The driver of a field machine lines it up by eye over a thin rod on the nose. This part makes the rod's end easy to see.

- **Rod:** round steel, 8 mm in diameter, painted. Its end is square and is the datum, z = 0. The rod runs straight for more than 500 mm below it and leans 29° rearward.
- **View:** from the seat, about 1.2 m behind, against water and sky.
- **Mark wanted:** at least 180 mm beyond the rod's end and about 20 mm thick at its widest.
- **Loads:** shaking, and knocks from people who refill the machine. It must not come off or injure anyone.
- **Surroundings:** sun, rain and mud.
- **Number:** 300 a year.

At 300 a year, a mould for one small piece would not pay, so I print it in PA12 powder. The nylon is tough enough for knocks and can be dyed red. Sun fades the dye and in time makes bare PA12 brittle, so after dyeing the outside gets a clear UV-blocking polyurethane lacquer. The bore is plugged meanwhile, so that the adhesive grips bare nylon.

The body runs from 40 mm below the rod's end to 200 mm above it. It swells from 16 to 22 mm in diameter, then tapers to a blunt 8 mm top with a rounded edge. The eye gets a point to aim with, and a hand meets no spike.

A blind bore of 8.6 mm takes 40 mm of the rod. The 0.3 mm gap all round is meant for adhesive, and the bore's floor sets the height. The wall at the mouth is 3.7 mm. A printed bore can come out 0.3 mm under size: this one then still leaves 0.15 mm all round, where a bore of 8.2 mm would shrink to 7.9 mm and refuse the rod. Paint would take much of that gap, so I ask the rod's designer to keep its last 40 mm free of paint. The adhesive then grips steel. Bonding over 40 mm needs no screw or cross hole in so thin a rod.

A flat fin, 6 mm thick, stands out to 52 mm from the axis near the lower end. Printing makes it in one piece with the body.

CAD program (CadQuery, mm):

```python
"""Marker tip."""

import cadquery as cq

MARKER_ROD = 8
MARKER_TIP = 240
GLUE_GAP = 0.3  # all round the rod's bare end; a printed bore can come out 0.3 under size in diameter

section = (
    cq.Sketch()
    .polygon([
        (MARKER_ROD / 2 + GLUE_GAP, -40),
        (8, -40),
        (11, 60),
        (4, MARKER_TIP - 40),
        (0, MARKER_TIP - 40),
        (0, 0),
        (MARKER_ROD / 2 + GLUE_GAP, 0),
        (MARKER_ROD / 2 + GLUE_GAP, -40),
    ])
    .vertices(">Y exc <X")
    .fillet(3)
)

fin = (
    cq.Workplane("XZ")
    .polyline([(6, -30), (52, -42), (52, -30), (6, 20)])
    .close()
    .extrude(3, both=True)
    .edges("|Y and >X")
    .fillet(4)
)

# Dyed red, then lacquered outside against UV; the bore stays bare
tip = (
    cq.Workplane("XZ")
    .placeSketch(section)
    .revolve(360, (0, 0, 0), (0, 1, 0))
    .union(fin)
)

result = tip
```
